Two ball bearings on a slow-turning stainless spindle need a nut to hold their inner rings together. The spindle swings a cassette platform 90° to and fro, so the nut must not creep loose, and it cannot be reached once the stage is complete.

Take the outer face of the upper bearing as datum. The spindle's M40 x 1 thread runs from 1.5 to 6.5 mm above it. The bearing's inner ring is Ø44 outside; its shield and outer ring stand still and must not be touched. From 0.5 mm up, the nut turns in a fixed recess of Ø48.5, whose floor is at 7.5 mm.

During assembly the recess is not there yet. The bearing housing then ends 2 mm above the datum, with a Ø52 bore, and tools can come from above or, over its rim, from the side.

A wave washer pushes the bearing against the nut with 100 N. Plan for 150 nuts a year, clean and dry.

With 100 N on an M40 thread, strength is no issue; staying tight and staying clear of fixed parts are. I turn the nut from 7075 aluminium. A stainless nut could seize on the stainless spindle, and the harder aluminium suits the small thread and the spanner slots. Thread and bearing face are cut in one chucking, so that the nut presses squarely.

The nut is 6 mm high and engages 4.5 mm of thread. Its first 0.5 mm is only Ø43.5, so it bears on the inner ring and stands off the shield. Above that it is Ø47, which leaves 0.75 mm all round in the recess.

Four slots in the end face, 4 mm wide and 1.5 mm deep, take a face spanner from above, as the housing surrounds the lower 2 mm. An M3 set screw between two slots locks the nut on the spindle's thread. Its axis is 3.25 mm up, where a key passes over the housing's rim.

The part in build123d (millimetres):

```python
"""Spindle lock nut."""

from build123d import *

EDGE_BREAK = 0.3
BEARING_BORE = 40
INNER_RING_D = 44
SHOULDER_H = 0.5
LOCK_NUT_D = 47
LOCK_NUT_H = 6
SPANNER_SLOTS = 4
SPANNER_SLOT_W = 4
SPANNER_SLOT_H = 1.5
SMALL_M = 3  # thread of the set screw
SHOULDER_D = INNER_RING_D - 0.5
UP = (Align.CENTER, Align.CENTER, Align.MIN)
DOWN = (Align.CENTER, Align.CENTER, Align.MAX)
LOCK_SCREW_WAY = Rot(Z=180 / SPANNER_SLOTS) * Pos(Z=(SHOULDER_H + LOCK_NUT_H) / 2) * Rot(Y=90)  # in the lock nut


def blind_hole(d, depth):
    Cylinder(d / 2, depth, align=DOWN, mode=Mode.SUBTRACT)


def rims(part, d, z):
    """The circular edges of that diameter at that height."""
    return [e for e in part.edges().filter_by(GeomType.CIRCLE) if abs(e.radius - d / 2) < 0.001 and abs(e.arc_center.Z - z) < 0.001]


def ring(bore, outside, height):
    with BuildPart() as part:
        Cylinder(outside / 2, height, align=UP)
        Hole(bore / 2)
    return part.part


with BuildPart() as nut:
    add(ring(BEARING_BORE, SHOULDER_D, LOCK_NUT_H))
    with Locations((0, 0, SHOULDER_H)):
        add(ring(BEARING_BORE, LOCK_NUT_D, LOCK_NUT_H - SHOULDER_H))
    chamfer(rims(nut, LOCK_NUT_D, SHOULDER_H) + rims(nut, LOCK_NUT_D, LOCK_NUT_H), EDGE_BREAK)
    with Locations((0, 0, LOCK_NUT_H)):  # slots for a face spanner
        with PolarLocations(LOCK_NUT_D / 2, SPANNER_SLOTS):
            Box(LOCK_NUT_D / 4, SPANNER_SLOT_W, SPANNER_SLOT_H, align=DOWN, mode=Mode.SUBTRACT)
    with Locations(LOCK_SCREW_WAY * Pos(Z=LOCK_NUT_D / 2)):  # a set screw keeps it from working loose
        blind_hole(SMALL_M, LOCK_NUT_D / 4)

result = nut.part
```
